Between the oiled bearing and the motor of a 60,000 rpm vacuum pump, a partition must keep oil out of the winding in any mounting position. It sits in a 45 mm bore against a shoulder, and the motor's winding begins 4.5 mm from that shoulder; an 11.94 mm shaft turns through its centre. The shoulder has a recess 2.7 mm deep and up to 43 mm long, which holds a 3 mm felt that has to be kept pressed in, and two 7 mm lead ducts, 18 mm from the axis and 30° apart, continue through the partition, each with a rubber grommet whose 1 mm rim lies on the motor side. Production is 1,500 pumps a year, and the space is under foreline vacuum.

The partition has to seal at its edge, let a fast shaft through without contact, and line up with two lead ducts. A flat disc of 6061-T6 does this. It soaks up no oil and gives off little gas, and it is turned from bar and then drilled.

The 44.9 mm outside leaves 0.05 mm all round for a film of vacuum epoxy, which makes the edge oil-tight. It also covers the ends of the 43 mm recess by almost 1 mm.

The 12.8 mm bore clears the shaft by 0.43 mm. That is free running, yet leaves only a narrow ring for droplets.

At 3 mm thick, the disc and the 1 mm grommet rims take 4 mm of the 4.5 mm available, so nothing presses on the winding. Its flat face squeezes the felt by 0.3 mm and holds it in the recess.

The two 7 mm holes match the ducts, so each grommet passes straight through both parts.

The part in CadQuery (millimetres):

```python
"""Oil baffle."""

import cadquery as cq

GLUE = 0.1
WINDING_ROOM_D = 45
DUCT_D = 7
BAFFLE_T, BAFFLE_BORE = 3, 12.8  # shuts the oil off from the motor and its leads

baffle = (
    cq.Workplane("XY")
    .circle((WINDING_ROOM_D - GLUE) / 2)
    .circle(BAFFLE_BORE / 2)
    .extrude(BAFFLE_T)
    .edges("%CIRCLE")
    .chamfer(0.2)
    .faces(">Z")
    .workplane(origin=(0, 0, BAFFLE_T))
    .polarArray(18, 165, 30, 2, fill=False)
    .hole(DUCT_D)
)

result = baffle
```
